We need the lower left cover of a cleaning robot, from 75 to 192 mm above the floor. Datum: under the middle of the drive axle, x rearward, y to the right.

It runs from y −103 at the front, round the left, to the centreline at the rear. Outline at z 75: R105 about (−300, −140) and R138 about (−19, −115), joined by R800; the front is R1700, the rear R900. At z 192: R94 about (−297, −140), R127 about (−10, −115).

The chassis top is at z 189, its edge 21 mm inside the upper outline; tap it for M4 anywhere.

Keep clear:
- brush access cover, x −306 to −44, up to z 168. It hangs on two steel discs with 4 mm stems at (−250, −238) and (−100, −240);
- bumper, ahead of x −334, up to z 100;
- raised squeegee, up to z 164 at the rear; its hose, up to z 180 from y −170 to −70;
- exhaust pipe, which rises through the chassis at (−66, −192) in a grommet 40 mm wide;
- the chassis's window for the suction hose, x 8 to 72, y −166 to −78, its rear left corner cut off from (72, −148) to (56, −166), with 4 mm of edge trim around it.

Splashes and knocks. 1,000 yearly.

Three openings leave little more than a frame, so the strength has to come from its upper edge. The skirt is a 3 mm ABS shell with a flange that lies on the chassis and takes five M4 screws. An 11 mm radius joins flange and wall. The screw at the rear left corner stands at (38, −198), where 3.8 mm of flange is left inside its hole; its thread in the chassis must be tapped there too. At (36, −194) the hole would break 0.6 mm through the flange's rounded inner edge.

Over 117 mm of height the outline shrinks by 11 mm at the side and 2 mm at the rear. That is about 1° of draft at the least, so the wall leaves an injection mould drawn upward without slides. The sides of the cover's opening lean by 0.6° for the same reason.

At the rear an arch rises to about 167 mm over the squeegee, and a notch up to 180 mm lets its hose through. At the front the wall stops just above the bumper.

Two bosses hang from the flange above the access opening. Their slightly tapered holes grip the stems of the steel discs, so the cover's magnets need no screws. At its full height the front boss would stand about 1 mm out of the rounded upper edge, so the bosses are trimmed to end within the skirt's wall. The skirt is painted.

The part in build123d (millimetres):

```python
"""Left skirt."""

import math
from functools import cache
from build123d import *

WALL = 3
SEAM = 0.6
SKIRT_LOW, SKIRT_TOP, SKIRT_EDGE = 75, 192, 11
SKIRT_LOW_PLAN = [(-19, 115, 138), (-340, 200, 65), (-300, -140, 105), (-19, -115, 138)]
SKIRT_TOP_PLAN = [(-10, 115, 127), (-337, 200, 54), (-297, -140, 94), (-10, -115, 127)]
SKIRT_BOWS = (2500, 1700, 800, 900)
ARCH = [(135, 166), (45, 146), (-3, 86), (-8, 78), (-17, SKIRT_LOW)]
SKIRT_SEAM_Y = -103
COVER_FRONT, COVER_REAR, COVER_TOP = -306, -44, 168
COVER_LUGS, COVER_STRIKE = [(-250, -238), (-100, -240)], (12, 2)  # magnets hold the cover; their strikes' diameter and thickness
BUMPER_H = 25
BUMPER_LEFT = -334
BUMPER_RIGHT = -258
HOSE_NOTCH = (-170, -70, 180)  # in the skirt's rear wall, for the suction hose of the raised squeegee: from y to y, height
MID_X = -126
WAIST_X = 205
WAIST_Y = 220
WAIST_R = 70
SKIRT_SCREWS = {"left": [(-316, -130), (-200, -208), (-110, -208), (38, -198), (66, -45)], "front": [(-318, -70), (-318, 110), (-275, 203)],
                "hatch": [(-200, 208), (-70, 208)], "rear": [(22, 203), (66, 120), (66, 45)]}
SCANNER_X, SCANNER_D = -318, 44
VACUUM_AT = (-166, -152)
GROMMET_HOLE = 38
CHASSIS_TOP = 189
BLOWER_OUTLET = (72, -40, -30)
EXHAUST_AT = (-66, VACUUM_AT[1] + BLOWER_OUTLET[1])
HOSE_WINDOW = [(8, -78), (72, -78), (72, -148), (56, -166), (42, -166), (8, -108)]  # the suction hose lifts and swings in it
TRIM_GRIP = 4
Y = Vector(0, 1, 0)
Z = Vector(0, 0, 1)
CUT = Mode.SUBTRACT
FAR = 900


def tan(degrees):
    return math.tan(math.radians(degrees))


def span(x=(-FAR, FAR), y=(-FAR, FAR), z=(-FAR, FAR)):
    """The room between pairs of planes."""
    low = [min(pair) for pair in (x, y, z)]
    return Solid.make_box(*(abs(b - a) for a, b in (x, y, z)), Plane(low))


def cone(at, way, d0, d1, length):
    return Solid.make_cone(d0 / 2, d1 / 2, length, Plane(at, z_dir=way))


def on(points, z):
    return [(x, y, z) for x, y in points]


def side_view(y):
    """A sketch plane with x and z as its axes; it extrudes toward -y."""
    return Plane.XZ.offset(-y)


def plan(corners, bows, z=0, inset=0):
    """Corner arcs joined by tangent bows."""
    runs = []
    for (ax, ay, ar), (bx, by, br), bow in zip(corners, corners[1:] + corners[:1], bows):
        a, b = Vector(ax, ay, z), Vector(bx, by, z)
        d, way = (b - a).length, (b - a).normalized()
        along = ((bow - ar) ** 2 - (bow - br) ** 2 + d * d) / (2 * d)
        centre = a + way * along + Z.cross(way) * math.sqrt((bow - ar) ** 2 - along ** 2)
        start, end = (a - centre).normalized(), (b - centre).normalized()
        runs.append([centre + v * (bow - inset) for v in (start, (start + end).normalized(), end)])
    edges = []
    for before, run, (x, y, r) in zip(runs[-1:] + runs, runs, corners):
        centre = Vector(x, y, z)
        middle = centre + (before[2] + run[0] - centre * 2).normalized() * (r - inset)
        edges += [Edge.make_three_point_arc(before[2], middle, run[0]), Edge.make_three_point_arc(*run)]
    return Wire(edges)


def between(low, high, share):
    return [tuple(u + (v - u) * share for u, v in zip(a, b)) for a, b in zip(low, high)]


def skirt_plan(z):
    return between(SKIRT_LOW_PLAN, SKIRT_TOP_PLAN, (z - SKIRT_LOW) / (SKIRT_TOP - SKIRT_LOW))


def window(corners, grow=0):
    """A window of the chassis, with round corners."""
    with BuildSketch() as opening:
        Polygon(*corners, align=None)
        fillet(opening.vertices(), 12)
        if grow:
            offset(amount=grow)
    return opening.sketch


@cache
def skirt_hull(inset=0):
    with BuildPart() as skirt:
        add(Solid.make_loft([plan(skirt_plan(z), SKIRT_BOWS, z, inset) for z in (SKIRT_LOW - 55, SKIRT_TOP - inset)], ruled=True))
        fillet(skirt.faces().sort_by(Axis.Z)[-1].edges(), SKIRT_EDGE - inset)
    return skirt.part


def skirt_opening(front, rear, top, side, grow):
    """Narrows upward, by the mould's draft."""
    lean = (top - SKIRT_LOW) * tan(0.6)
    with BuildPart() as opening:
        with BuildSketch(side_view(side * 150)):
            Polygon((front - lean / 2 - grow, SKIRT_LOW - 1), (rear + lean / 2 + grow, SKIRT_LOW - 1), (rear - lean / 2 + grow, top + grow), (front + lean / 2 - grow, top + grow), align=None)
        extrude(amount=150, dir=Y * side)
    return opening.part


def cover_outline(grow):
    return skirt_opening(COVER_FRONT, COVER_REAR, COVER_TOP, -1, grow)


@cache
def arch():
    """The opening over the squeegee."""
    with BuildPart() as opening:
        with BuildSketch(side_view(300)):
            with BuildLine():
                ThreePointArc(*ARCH[:3])
                ThreePointArc(*ARCH[2:])
                Polyline(ARCH[-1], (ARCH[-1][0], 0), (ARCH[0][0], 0), ARCH[0])
            make_face()
        extrude(amount=600, dir=-Y)
    return opening.part


def bumper_zone(grow):
    return span((-FAR, BUMPER_LEFT + grow), (-FAR, 0), (0, SKIRT_LOW + BUMPER_H + grow)) + span((-FAR, BUMPER_RIGHT + grow), (0, FAR), (0, SKIRT_LOW + BUMPER_H + grow))


def hose_notch():
    left, right, top = HOSE_NOTCH
    with BuildPart() as notch:
        with BuildSketch(Plane.YZ.offset(MID_X + WAIST_X)) as edge:
            Polygon((left - 10, top - 30), (right + 10, top - 30), (right, top), (left, top), align=None)
            fillet(edge.vertices(), 8)
        extrude(amount=60)
    return notch.part


def skirt_piece(zone, screws):
    with BuildPart() as piece:
        add(skirt_hull() & (zone & span(z=(SKIRT_LOW, FAR))))
        add(skirt_hull(WALL), mode=CUT)
        add([arch(), bumper_zone(SEAM)], mode=CUT)
        with BuildSketch(Plane.XY.offset(SKIRT_TOP + 1)):
            with Locations((MID_X, 0)):
                RectangleRounded(2 * WAIST_X - 40, 2 * WAIST_Y - 40, WAIST_R - 20)
            with Locations((SCANNER_X, 0), (MID_X + WAIST_X - 20, 0)):
                Circle(SCANNER_D / 2 + 3)
            with Locations(*screws):
                Circle(4.5 / 2)
        extrude(amount=-5, mode=CUT)
    return piece.part


with BuildPart() as skirt:
    add(skirt_piece(span((-FAR, MID_X), (-FAR, SKIRT_SEAM_Y - SEAM / 2)) + span((MID_X, FAR), (-FAR, -SEAM / 2)), SKIRT_SCREWS["left"]))
    add([cover_outline(0), hose_notch()], mode=CUT)
    for at in on(COVER_LUGS, COVER_TOP - SEAM + COVER_STRIKE[1]):
        add(cone(at, Z, 8, 8.6, SKIRT_TOP - COVER_TOP - 3) & skirt_hull(WALL / 2))  # ends within the wall, under the rounded edge
        add(cone(at, Z, 3.9, 3.5, SKIRT_TOP - COVER_TOP - 4), mode=CUT)
    with BuildSketch(Plane.XY.offset(CHASSIS_TOP - 1)):  # room for the exhaust pipe and the suction hose
        add(window(HOSE_WINDOW, TRIM_GRIP + 1))
        with Locations(EXHAUST_AT):
            Circle(GROMMET_HOLE / 2 + 4)
    extrude(amount=WALL + 1, mode=CUT)

result = skirt.part
```
